- Close the terminal box on the side of a 230 V three-phase motor. Fitters take this part off to connect the supply.
- Datum: centre of the box's rim, in mm.
- The rim is 64 x 60 with 4 mm corner radii and walls 2.5 wide. M4 threads, 10 deep, lie at (±26, ±24).
- A rubber gasket on the rim is 0.8 thick when squeezed. Its border is 4.5 wide.
- Six live studs end 3 below the rim, within 16 to each side of the centre and between −6 and 12 in height.
- Any metal here must be earthed through the box, although both may be painted.
- It is hosed down in dusty halls, IP55.
- There is room for 65 outward from the gasket.
- Leave a place for the maker's name.
- Build rate: 3,000 a year.

- **Clearance over live studs:** a flat underside would pass 3 + 0.8 = 3.8 mm above their tips. A hollow 3.5 mm deep makes that 7.3 mm and leaves a 2.5 mm roof.
- **Cross-shaped hollow:** it spares the four corners for the screws and leaves a flat border 4 mm wide, which covers the box's 2.5 mm wall.
- **Sunk corners:** the screw seats are 2 mm thick in a lid 6 mm high. With a 0.5 mm washer, an M4x12 screw gets 12 − 0.5 − 2 − 0.8 = 8.7 mm of the 10 mm thread, and its head stands only 0.5 mm above the top.
- **Earth:** serrated washers under the heads bite through the paint, so the screws join the lid to the box.
- **Die-cast A380, painted:** hollow, seats, drafted screw holes and the raised 58 x 13 mm name band all come from the die. The sides have 3° of draft and the hollow 5°.

The model, in CadQuery:

```python
"""Lid. The origin is the centre of its underside, 0.8 mm outward from the centre of the box's rim; Z points outward."""

import cadquery as cq

CLEARANCE = {3: 3.4, 4: 4.5, 5: 5.5, 6: 6.6, 8: 9}
BOX = (64, 60)
BOX_WALL = 2.5
LID_SCREWS, LID_HEIGHT, LID_SEAT = [(u, v) for u in (-26, 26) for v in (-24, 24)], 6, 2
LID_HOLLOW = [(BOX[0] - 8, BOX[1] - 25), (BOX[0] - 25, BOX[1] - 8)]


def rounded_rect(width, height, radius):
    return cq.Sketch().rect(width, height).vertices().fillet(radius).reset()


lid = cq.Workplane("XY").placeSketch(rounded_rect(*BOX, 4)).extrude(LID_HEIGHT, taper=3)

# band for the maker's name
band = (
    cq.Workplane("XY", origin=(0, 0, LID_HEIGHT))
    .placeSketch(rounded_rect(BOX[0] - 6, 13, 1.5))
    .extrude(0.6, taper=20)
)
lid = lid.union(band)

for size in LID_HOLLOW:
    hollow = (
        cq.Workplane("XY")
        .placeSketch(rounded_rect(*size, 2))
        .extrude(LID_HEIGHT - BOX_WALL, taper=5)
    )
    lid = lid.cut(hollow)

# sunk corners for the screws
corners = (
    cq.Workplane("XY", origin=(0, 0, LID_HEIGHT))
    .rarray(*BOX, 2, 2)
    .placeSketch(rounded_rect(21, 21, 2.5))
    .extrude(LID_SEAT - LID_HEIGHT, taper=5)
)
lid = lid.cut(corners)

screw_hole = cq.Solid.makeCone(CLEARANCE[4] / 2, CLEARANCE[4] / 2 + 0.15, LID_SEAT)
screw_holes = (
    cq.Workplane("XY").pushPoints(LID_SCREWS).eachpoint(lambda loc: screw_hole.moved(loc))
)
lid = lid.cut(screw_holes)

result = lid
```
